Background: a strain wave gear of ratio 80 is driven by a motor whose shaft runs true within 0.02 mm. Its oval cam sits straight on that shaft. Heights count from the inner end face of the wave bearing, positive toward the motor.

- Shaft: 8 mm, with a 3 mm key.
- Wave bearing: flexible, 30.3 x 41.7 x 6.7 mm, ball circle 36 mm, with a snap cage that can creep off toward the inner end. Its thin inner ring grows with the fit.
- Rise of 0.22 mm at two opposite lobes, equal fall between them.
- Screw heads inside the gear stand at -8.0 mm.
- Peak torque 1.25 N·m; axial push from the teeth about 90 N.
- At overhaul the cam must come off the shaft without a pull on the bearing.
- Ovals can be milled but not ground.
- 3,000 a year.

With so true a shaft the cam needs no coupling, and one piece of 42CrMo4 does the whole job. It is turned, and the lobes are finish-milled in the tempered steel. The seat measures 30.75 x 29.87 mm: the 0.22 mm rise plus 0.01 mm of interference, kept small so that the balls retain their play.

A shoulder stops the inner ring, and a lip 36 mm across behind it holds the cage in.

A boss 16 mm across lengthens the hold on the shaft to 13.5 mm. It ends at -6.8 mm, 1.2 mm clear of the screw heads. An M3 set screw in the boss takes the axial push, a quarter turn from the keyway. The keyway runs right through for broaching.

For removal, two M4 threads go through the cam on a 22 mm circle. They lie across the narrow way of the oval and still leave 1.9 mm of wall.

The part in CadQuery (millimetres):

```python
"""Rigid cam. One-piece cam, keyed to the motor shaft; z = 0 is the shoulder for the wave bearing.

Heights named _Z or _z count from the gear's output face, which lies at z = -31.
"""

import cadquery as cq

EDGE = 0.3  # lead-in chamfer
FINE_EDGE = 0.15
MOTOR_PILOT_H = 2
BOSS_Z = 12.5  # seat of the flexspline
CUP_DROP = 0.1  # rim below the motor pilot
INPUT_BORE = 8  # H7
KEY_W = 3  # DIN 6885 keyway 3 x 1.4
KEY_DEPTH = 1.4
CAM_PRESS = 0.01  # on the diameter, k5 to m5: the thin inner ring grows by as much, and the balls keep their play
CAM_SHOULDER = 0.7  # a side
CAM_SHOULDER_H = 0.3
CAM_LIP_T = 1  # stops the cage before its horns leave the balls
PULLER_HOLES = (22, 2, 90)  # in the rigid cam: circle, count, first angle from the keyway
PULLER_SCREW = 4
RIGID_CAM_L = 13.5
RIGID_BOSS_D = 16
RIGID_SCREW_ANGLE = 90  # of the set screw that takes the mesh's thrust, from the keyway
SET_SCREW = 3

# Frame size 17
module = 0.27
face_z = 37
boss_t = 3
cup_bore = 41.7
cam_d = 30.3
cam_z = 37.7
wave_w = 6.7

cup_l = face_z + MOTOR_PILOT_H - CUP_DROP - BOSS_Z
floor_z = BOSS_Z + boss_t
ball_pcd = (cam_d + cup_bore) / 2
wave_z = cam_z - wave_w  # the cam's shoulder
# The cup flares from its floor: this rise of the cam at the balls bends the mouth out by one module
lobe = round(module * (wave_z + wave_w / 2 - floor_z) / (cup_l - boss_t), 2)

CAM_BACK = CAM_SHOULDER_H + CAM_LIP_T  # from the cam's shoulder to its inner face
CAM_SCREW = (RIGID_SCREW_ANGLE, (wave_w - RIGID_CAM_L - CAM_BACK) / 2)

end = wave_w - RIGID_CAM_L
shoulder_d = cam_d + 2 * CAM_SHOULDER
wave_d = cam_d + CAM_PRESS

boss = cq.Workplane("XY", origin=(0, 0, end)).circle(RIGID_BOSS_D / 2).extrude(-end)
lip = (
    cq.Workplane("XY", origin=(0, 0, -CAM_BACK))
    .circle(ball_pcd / 2)
    .extrude(CAM_LIP_T)
    .faces("|Z")
    .edges()
    .chamfer(FINE_EDGE)
)
shoulder = cq.Workplane("XY", origin=(0, 0, -CAM_SHOULDER_H)).circle(shoulder_d / 2).extrude(CAM_SHOULDER_H)

keyway = cq.Workplane("XY", origin=(0, 0, end)).box(
    INPUT_BORE / 2 + KEY_DEPTH, KEY_W, RIGID_CAM_L, centered=(False, True, False)
)

pcd, count, first = PULLER_HOLES
puller_holes = (
    cq.Workplane("XY", origin=(0, 0, -CAM_BACK))
    .polarArray(pcd / 2, first, 360, count)
    .circle(PULLER_SCREW / 2)
    .extrude(CAM_BACK + wave_w)
)

angle, height = CAM_SCREW
set_screw = (
    cq.Workplane("YZ", origin=(0, 0, height))
    .circle(SET_SCREW / 2)
    .extrude(RIGID_BOSS_D)
    .rotate((0, 0, 0), (0, 0, 1), angle)
)

cam = (
    cq.Workplane("XY")
    .ellipse(wave_d / 2 + lobe, wave_d / 2 - lobe)  # finish-milled in tempered steel, not ground
    .extrude(wave_w)
    .union(shoulder)
    .union(lip)
    .union(boss)
    .faces(">Z")
    .workplane()
    .hole(INPUT_BORE)
    .faces("<Z or >Z")
    .edges()
    .chamfer(EDGE)
    .cut(keyway)
    .cut(puller_holes)
    .cut(set_screw)
)

result = cam
```
